A ball-throwing machine stands on a welded chassis. Two short members tie its side rails together under the lifting column; this is one of them.

- The side rails are 40 mm square steel tubes with their inner faces 240 mm apart. The member is welded between them.
- A 6 mm steel base plate lies on the rails, level with their tops, and is welded to the member too.
- Two of the column's M10 cap screws come up through the base plate, 70 mm to each side of the member's middle. Their heads, 16 mm across and 10 high, bear on the plate's underside and are put in and tightened from below.
- With the machine raised on a 10° slope, one screw position is pressed down with 1.2 kN while the other pulls up with 0.7 kN.
- Nothing may hang below the rails.
- Indoor use, painted with the chassis. 600 a year.

The member has to be as deep as the rails and still let two screw heads through to the plate above. Square tube of 40 x 40 x 2 in S235 does both: it lies flush with the rails at top and bottom, welds to them readily, and needs only a square saw cut at 240 mm.

Two 20 mm holes, 140 apart, go through both walls. They leave 2 mm round each 16 mm head, so head and key pass from below and the head clamps the base plate, not the thin tube wall.

The holes are the weak section. There the tube keeps a section modulus of about 2,000 mm³. The worse support reaction is 804 N, 50 mm away, so the bending stress is 804 × 50 / 2,000 = 20 MPa. S235 yields at 235, so a 2 mm wall is ample even without the base plate's help.

The part in OpenSCAD (millimetres):

```openscad
// Cross tube. Its length runs along z from one end, so its middle is at z = 120; y is upright in the machine.

$fn = 96;

SIDES = [-1, 1];
COLUMN_BOLTS = 70;
TUBE = 40;
RAIL_X = 140;
DRIVER_HOLE_D = 20;
eps = 0.01;

module rounded_square(width, r) {
    offset(r = r)
        square(width - 2 * r, center = true);
}

module box_tube(width, wall, length) {
    linear_extrude(height = length)
        difference() {
            rounded_square(width, 2 * wall);
            rounded_square(width - 2 * wall, wall);
        }
}

difference() {
    box_tube(TUBE, 2, 2 * RAIL_X - TUBE);
    for (s = SIDES)
        translate([0, 0, RAIL_X - TUBE / 2 + s * COLUMN_BOLTS])
            rotate([90, 0, 0])
                cylinder(d = DRIVER_HOLE_D, h = TUBE + 2 * eps, center = true); // the column's screws go in from below
}
```
